- Stiffens one side wall of a steel junction box, next to the hole where its cables enter. The box rides on a robot's carriage, where it may be knocked.
- Datum: lower rim of the box, and the middle of that wall.
- Wall: 90 mm wide, 119 mm high, 4 mm thick steel, with corners of 8 mm radius.
- Cable hole: 32 mm across, 5 mm right of the middle as seen from outside, 42 mm up.
- Gaskets under the box and under its lid stand out 2 mm from the wall, at both rims.
- Room: up to 35 mm out from the wall.
- No working load. Indoors, dust and splashes; painted with the box.
- 150 a year.

A rib on edge stiffens a thin wall with little metal. I cut it from 4 mm S235, the wall's own thickness, so that both heat evenly when they are welded.

It stands out 28 mm at the foot and tapers to 4 mm at the top, which keeps it clear of hands at the lid. The 4 mm lands at both ends of the slope avoid sharp points that would burn away in welding.

The gaskets decide its height. At 115 mm it starts 2 mm above the lower rim and ends 2 mm below the upper one, so neither rim is disturbed.

It is a flat blank with straight edges, and laser cutting finishes it.

CAD program (FreeCAD, mm):

```python
"""Box gusset, drawn lying flat: x runs out from the wall, y up along it.

The origin lies on the wall's outer face, 2 mm above the box's lower rim and 37 mm right of the wall's middle as seen from outside.
The thickness runs from there toward the cable hole, to 33 mm from the middle.
"""

import FreeCAD as App
import Part
from FreeCAD import Vector

BOX_H = 119
BOX_WALL = 4
BOX_GUSSET = 28

corners = [(0, 0), (BOX_GUSSET, 0), (BOX_GUSSET, BOX_WALL), (BOX_WALL, BOX_H - BOX_WALL), (0, BOX_H - BOX_WALL)]
outline = Part.makePolygon([Vector(x, y, 0) for x, y in corners + corners[:1]])
result = Part.Face(outline).extrude(Vector(0, 0, BOX_WALL))
Part.show(result)
```
